All lines of a robot arm enter at its pedestal. This hood carries the connectors and covers the wiring; 300 a year.

Datum: centre of the hood's outline, x across, y up.
- Seat: flat face 146 mm wide, M6 threads at (±62, ±69.5). The joint must keep out coolant and come apart for wiring.
- Heavy-duty connector 16B at (33, -2): cutout 35 × 86, four M4 on 32 × 103. It reaches 12 mm behind the hood's outer face, and the lines' cores, in strands 5 mm thick, must turn behind it.
- M20 signal socket at (-16, 23); M12 air fitting at (-16, -37).
- Battery case on the +x side, at mid-depth: two M3, 84 mm apart, and a Ø10 neck between them.
- On the seat, inside the hood: a 36 × 96 board at (-44, 0) and a Ø59 cable seal at (15, -20).
- Connectors are pulled by hand.

The hood needs a flat rim, threads for the connector and four screws that reach through it. Milled from a 6061-T6 block it gets all of these without a mould or pattern.

It measures 140 × 155 × 52 mm with 6 mm walls. With 12 mm taken by the main connector, 40 mm remain behind it for the cores to turn. The 6 mm front also gives the M4 screws their thread.

The hollow's corners are cut off, which leaves a solid post in each for a long M6 screw. The heads sink 7 mm into the front.

For sealing, a step 3.5 wide and 1.6 deep runs along the rim's inner edge and takes a 2 mm rubber ring. The 2 mm of rim left inside the outer chamfer seats on metal, so the screws cannot over-squeeze the ring. The outer edges are chamfered 0.5, because hands work here.

CAD program (build123d, mm):

```python
"""Connector box."""

import math
from typing import NamedTuple
from build123d import *

EDGE = 0.5  # chamfer on the machined edges that a hand meets
BOX_W = 140
BOX_H = 155
BOX_D = 52
BOX_R = 5
BOX_T, BOX_CORNER, BOX_INNER_R = 6, 17, 10
REBATE_W = 3.5
REBATE_T = 1.6
MAIN_SOCKET, USER_SOCKET, AIR_INLET = (33, -2), (-16, 23), (-16, -37)  # from the middle of the box
MAIN_CUTOUT, USER_THREAD, AIR_THREAD = (35, 86), 20, 12  # heavy-duty connector size 16B; M20 x 1.5; M12 x 1
BATTERY_NECK = (10, 6)
SCREWS = {2: (0.4, 2.4, 3.8, 1.5), 3: (0.5, 3.4, 5.5, 2.5), 4: (0.7, 4.5, 7, 3), 5: (0.8, 5.5, 8.5, 4), 6: (1, 6.6, 10, 5),
          8: (1.25, 9, 13, 6), 10: (1.5, 11, 16, 8), 12: (1.75, 13.5, 18, 10), 16: (2, 18, 24, 14)}


def along(x, y=0, z=0, way=1):
    """A face square to x, looking along +x (way 1) or -x (way -1)."""
    return Plane((x, y, z), x_dir=(0, 1, 0), z_dir=(way, 0, 0))


def level(z, x=0, y=0, way=1):
    """A face square to z, looking up (way 1) or down (way -1)."""
    return Plane((x, y, z), x_dir=(1, 0, 0), z_dir=(0, 0, way))


def outline(corners, plane):
    """A closed outline through (x, y) corners; a third number rounds that corner, or chamfers it if negative."""
    with BuildSketch(plane) as sketch:
        Polygon(*[corner[:2] for corner in corners], align=None)
        for x, y, *edge in corners:
            if edge:
                vertex = sketch.vertices().sort_by_distance((x, y, 0))[0]
                fillet(vertex, edge[0]) if edge[0] > 0 else chamfer(vertex, -edge[0])
    return sketch.sketch


def turn(profile, face=Plane.XY, mode=Mode.ADD, seam=180):
    """Revolves a section of (diameter, height) corners about the face's normal."""
    axis = Axis(face.origin, face.z_dir)
    radial = face.x_dir.rotate(Axis((0, 0, 0), face.z_dir), seam)
    side = Plane(face.origin, x_dir=radial, z_dir=radial.cross(face.z_dir))
    revolve(outline([(d / 2, *rest) for d, *rest in profile], side), axis, mode=mode)


def grid(width, height, x=0, y=0):
    return [(x + i * width / 2, y + j * height / 2) for i, j in ((1, 1), (-1, 1), (-1, -1), (1, -1))]


class Holes(NamedTuple):
    """Like holes in one face. A thread is drawn at its major diameter, over a drilled hole three pitches deeper."""

    face: Plane
    spots: list
    d: float
    depth: float
    kind: str = "drilled"  # or tapped, reamed
    head: tuple = (0, 0)  # counterbore: diameter, depth
    sink: float = 0  # countersink: diameter
    fine: float = 0  # pitch, if it isn't the coarse one
    flat: bool = False  # drilled to a flat floor

    @property
    def pitch(self):
        return self.fine or SCREWS[self.d][0]

    @property
    def drill(self):
        """Diameter and depth of the drilled hole."""
        if self.kind == "tapped":
            return round(self.d - self.pitch + 0.001, 1), self.depth + 3 * self.pitch
        return (round(self.d) - (0.2 if self.d < 13 else 0.25), self.depth + 1) if self.kind == "reamed" else (self.d, self.depth)

    def places(self, lift=0):
        """Where a screw's head bears."""
        return [Location(self.face) * Pos(x, y, lift - self.head[1]) for x, y in self.spots]

    def threads(self):
        return [{"male": False, "d": self.d, "pitch": self.pitch, "from": list(self.face.from_local_coords((x, y, 0))),
                 "to": list(self.face.from_local_coords((x, y, -self.depth)))} for x, y in self.spots]


def tapped(face, spots, thread, depth, **more):
    return Holes(face, spots, thread, depth, "tapped", **more)


def cleared(face, spots, thread, depth, head=0):
    """Clearance holes, with a counterbore for a cap head if its depth is given."""
    return Holes(face, spots, SCREWS[thread][1], depth, head=(SCREWS[thread][2] + (0.5 if thread < 4 else 1), head) if head else (0, 0))


def drill(*groups):
    for holes in groups:
        core, deep = holes.drill
        mouth = [(holes.d, 0)]
        if holes.head[0]:
            mouth = [(holes.head[0], 0), (holes.head[0], -holes.head[1]), (holes.d, -holes.head[1])]
        if holes.sink:
            mouth = [(holes.sink, 0), (holes.d, (holes.d - holes.sink) / 2)]
        step = [(holes.d, -holes.depth), (core, -holes.depth)] if core < holes.d else []
        with BuildPart(mode=Mode.PRIVATE) as tool:
            turn([(0, 0.5), (mouth[0][0], 0.5), *mouth, *step, (core, -deep), (0, -deep - (0 if holes.flat else 0.3 * core))])
        with Locations(holes.face), Locations(*holes.spots):
            add(tool.part, mode=Mode.SUBTRACT)


class Pocket(NamedTuple):
    """A milled hollow in a face; its rounded corners run anticlockwise."""

    face: Plane
    corners: list
    depth: float


def rounded(corners, radius):
    return [(x, y, radius) for x, y in corners]


def hollow_out(*pockets):
    for pocket in pockets:
        extrude(outline(pocket.corners, pocket.face), -pocket.depth, mode=Mode.SUBTRACT)


def rim(body, face):
    """The edges round the body's flat end that lies in the face."""
    return body.faces().filter_by(face).sort_by_distance(face.origin)[0].outer_wire().edges()


def break_rims(body, *faces):
    for face in faces:
        chamfer(rim(body, face), EDGE)


def block(width, height, low, high, at=(0, 0), radius=0, mode=Mode.ADD):
    with BuildSketch(level(low, *at)) as sketch:
        RectangleRounded(width, height, radius) if radius else Rectangle(width, height)
    extrude(sketch.sketch, high - low, mode=mode)


BOX_SPOTS = grid(124, 139)
MAIN_SOCKET_HOLES = (32, 103)
BATTERY_BOX_SPOTS = [(-42, 0), (42, 0)]
CENTRE = [(0, 0)]


def box_hollow(grown=0):
    """The hood's inside, with a post for a screw left in each corner."""
    x, y, cut = BOX_W / 2 - BOX_T + grown, BOX_H / 2 - BOX_T + grown, BOX_CORNER + grown * (2 - math.sqrt(2))
    half = [(x, y - cut), (x - cut, y), (cut - x, y), (-x, y - cut)]
    return rounded(half + [(-u, -v) for u, v in half], BOX_INNER_R + grown)


BOX_RIM = level(-BOX_D, way=-1)
BOX_ROOM, BOX_REBATE = Pocket(BOX_RIM, box_hollow(), BOX_D - BOX_T), Pocket(BOX_RIM, box_hollow(REBATE_W), REBATE_T)
BOX_CUTOUT = Pocket(level(0, *MAIN_SOCKET), rounded(grid(*MAIN_CUTOUT), 3.5), BOX_T + 0.5)
BOX_SCREWS = cleared(level(0), BOX_SPOTS, 6, BOX_D + 1, 7)
BOX_SOCKET_SCREWS = tapped(level(0), grid(*MAIN_SOCKET_HOLES, *MAIN_SOCKET), 4, BOX_T + 1.5)
BOX_USER_HOLE, BOX_AIR_HOLE = Holes(level(0), [USER_SOCKET], USER_THREAD + 0.5, BOX_T + 1), Holes(level(0), [AIR_INLET], AIR_THREAD + 0.5, BOX_T + 1)
BOX_SIDE = along(BOX_W / 2, z=-BOX_D / 2)
BOX_BATTERY_SCREWS, BOX_BATTERY_HOLE = tapped(BOX_SIDE, BATTERY_BOX_SPOTS, 3, BOX_T + 1.5), Holes(BOX_SIDE, CENTRE, BATTERY_NECK[0] + 0.2, BOX_T + 1)

with BuildPart() as box:
    block(BOX_W, BOX_H, -BOX_D, 0, radius=BOX_R)
    break_rims(box, level(0), BOX_RIM)
    hollow_out(BOX_ROOM, BOX_REBATE, BOX_CUTOUT)
    drill(BOX_SCREWS, BOX_SOCKET_SCREWS, BOX_USER_HOLE, BOX_AIR_HOLE, BOX_BATTERY_SCREWS, BOX_BATTERY_HOLE)

result = box.part
```
